A robot's turntable bearing needs a true, stiff seat in a welded lifting frame. The bearing's fixed inner ring has a 300 mm bore, a 350 mm outside diameter and twelve M8 threads, 18 deep, on a 324 mm circle; the toothed outer ring turns 4 mm above the seating face. Taking that face as zero, the frame's 4 mm top plate lies from −6 to −2, and two 8 mm beams cross beneath, 112 mm either side of the centre, and can be notched down to −30. A bridge with a slip ring is to be screwed on at +3, by two M8 screws 260 mm apart, and cables pass through the middle. The load is 10.3 kN down and 1.7 kN·m of tilt. 200 a year.

A bearing bolted to a welded frame is only as flat as its seat, and welding distorts. So the seat is a thick S355 ring, laser-cut from 25 mm plate and welded in. Its face, spigot and screw holes are cut afterwards in one set-up.

The ring is 352 outside and 284 inside. The face supports the whole inner race, and the turning outer ring clears it by its 4 mm step. A spigot of 299.9 diameter, 3 mm high, centres the bearing.

Under the face 22 mm remain. The four beam crossings leave arcs of about 250 mm. The down load puts 2.6 kN on each, and the tilt up to 1.41 × 1.7 / (π × 0.159) = 4.8 kN more. Taken as a straight beam, the worst bends with 7.4 kN × 250 / 8 = 231 N·m, about 115 MPa beside a screw hole. The same 22 mm leave an M8 × 35 screw 13 mm of thread in the bearing.

Tilt adds about 1.7 kN to the worst of the twelve screws, little for an M8. Two ears inside the bore carry the bridge's threads and keep the middle open.

CAD program (build123d, mm):

```python
"""Ring seat. z = 0 is its underside, 22 below the seating face.

Its face and spigot are cut after welding, in one set-up with the bore in the frame's top plate that centres the drive of the toothed ring's pinion: this fixes the gears' centre distance.
"""

import math
from build123d import *

RING_BORE = 300
RING_INNER_PCD = 324
SEAT_D = 352
SEAT_BORE = 284
SEAT_T = 25
SEAT_SPIGOT = 3
SEAT_EARS = 260
CLEAR = {3: 3.4, 4: 4.5, 5: 5.5, 6: 6.6, 8: 9, 10: 11, 12: 13.5}
CUT = Mode.SUBTRACT


def circle_of(d, count, start=0, centre=(0, 0)):
    turns = [math.radians(start + 360 * k / count) for k in range(count)]
    return [(centre[0] + d / 2 * math.cos(a), centre[1] + d / 2 * math.sin(a)) for a in turns]


RING_SCREWS, BRIDGE_SCREWS = circle_of(RING_INNER_PCD, 12), circle_of(SEAT_EARS, 2)


def holes(spots, d):
    with Locations(*spots):
        Circle(d / 2, mode=CUT)


SPIGOT_D = RING_BORE - 0.1

with BuildPart() as part:
    with BuildSketch():
        Circle(SEAT_D / 2)
        Circle(SEAT_BORE / 2, mode=CUT)
        with Locations(*circle_of(SEAT_BORE, 2)):
            SlotCenterToCenter(SEAT_BORE - SEAT_EARS, 28)
        holes(RING_SCREWS, CLEAR[8])
        holes(BRIDGE_SCREWS, 8)
    extrude(amount=SEAT_T)
    with BuildSketch(Plane.XY.offset(SEAT_T)):
        Circle(SEAT_D / 2)
        Circle(SPIGOT_D / 2, mode=CUT)
    extrude(amount=-SEAT_SPIGOT, mode=CUT)

result = part.part
```
